- It closes the tail of a pipe scanner, and takes the push of the crawler behind it.
- Datum: the tail tube's axis and end face.
- Tube: stainless, 74.88 mm outside, with an O-ring 2.4 mm from its end. Five M4 threads stand on a 32.5 mm radius, one straight above the axis.
- Tow fork: its base, 36 mm high and 30 wide, is centred 114 mm below the axis, on a face 7 mm behind the tube's end. It has two M6 threads, 16 mm apart across.
- Push or pull at the fork: 330 N, along the pipe.
- Cable: an M12 threaded feed-through on the axis, with a 15 mm plug on its inner side.
- No water may get into the tube.
- Ten a year. It must stay inside a 440 mm bore.

One piece must be a sealed cap above and a stiff bracket below. I mill it from 6061 plate, from both faces, and anodise it.

A 104 mm collar, 24 mm thick, takes the tube in a recess 75 mm across and 5 mm deep, which squeezes the O-ring. Behind it a 50 mm room holds the inner plug, and 8 mm of metal remains for the feed-through's thread. Five counterbores, 7 mm deep, leave flat seats for sealing washers under the M4 heads.

Below the collar the plate is 12 mm thick and 92 mm wide, and ends 124 mm under the axis. The fork's base hangs 8 mm past that edge, but both its screws still clamp on full metal. The push bends it most at the collar's edge, 62 mm above the fork: 330 × 62 / 2,208 = 9 MPa. A pull is harder on the screws than a push: it tips the cap about the tube's upper rim, and puts about 330 N on each of the two lowest. Both are small. Radii of 20 mm blend the plate into the collar and round its lower corners.

The model, in CadQuery:

```python
"""Hitch plate. It caps the tail tube, and reaches down to the height that the crawler's clevis has in the pipe.
On the tube's axis, with x up and z back toward the crawler; z = 0 is the plate's front face, 5 mm ahead of the tube's end."""

import math
import cadquery as cq

CLEAR = {3: 3.4, 4: 4.5, 5: 5.5, 6: 6.6, 8: 9.0}
CBORE = {3: 6.0, 4: 7.5, 5: 9.0, 6: 10.5}
LEAD = 0.5  # lead-in chamfer
SOCKET_THREAD = 12
SOCKET_L = 8
NOSE_D = 75
NOSE_SCREW_R = 32.5
LEGS = 5
TRACK_Y = 54
TRACK_W = 50
SHOULDER_W = 9
CLEVIS_Z = 122.5
HITCH_T = 12
COLLAR_T = 24
HITCH_COLLAR_D = 104
HITCH_W = 92
HITCH_DROP = 124
HITCH_CORNER = 20
TAIL_PILOT = 5
HITCH_ROOM = 50
HITCH_SINK = 7
FORK_SCREW = 8
MIDDLE_BORE = 493
FORK_DROP = round(math.sqrt((MIDDLE_BORE / 2) ** 2 - (TRACK_Y + TRACK_W / 2 - SHOULDER_W) ** 2) - CLEVIS_Z)

outline = (
    cq.Workplane("XY", origin=(-HITCH_DROP, 0, 0))
    .box(HITCH_DROP, HITCH_W, HITCH_T, centered=(False, True, False))
    .union(cq.Workplane("XY").circle(HITCH_COLLAR_D / 2).extrude(HITCH_T))
    .edges("|Z")
    .filter(lambda e: e.Center().x < 0)
    .fillet(HITCH_CORNER)
)
collar = cq.Workplane("XY").circle(HITCH_COLLAR_D / 2).extrude(COLLAR_T)

# The stepped bore on the axis, from the front face to the socket's thread
bore = (
    cq.Workplane("XZ")
    .polyline([
        (0, 0),
        (NOSE_D / 2 + LEAD, 0),
        (NOSE_D / 2, LEAD),
        (NOSE_D / 2, TAIL_PILOT),
        (HITCH_ROOM / 2, TAIL_PILOT),
        (HITCH_ROOM / 2, COLLAR_T - SOCKET_L),
        (SOCKET_THREAD / 2, COLLAR_T - SOCKET_L),
        (SOCKET_THREAD / 2, COLLAR_T),
        (0, COLLAR_T),
    ])
    .close()
    .revolve(360, (0, 0), (0, 1))
)

plate = (
    outline.union(collar)
    .cut(bore)
    .faces(">Z")
    .workplane(origin=(0, 0, 0))
    .polarArray(NOSE_SCREW_R, 0, 360, LEGS)
    .cboreHole(CLEAR[4], CBORE[4], HITCH_SINK)
    .pushPoints([(-FORK_DROP, y) for y in (-FORK_SCREW, FORK_SCREW)])
    .hole(CLEAR[6])
)

result = plate
```
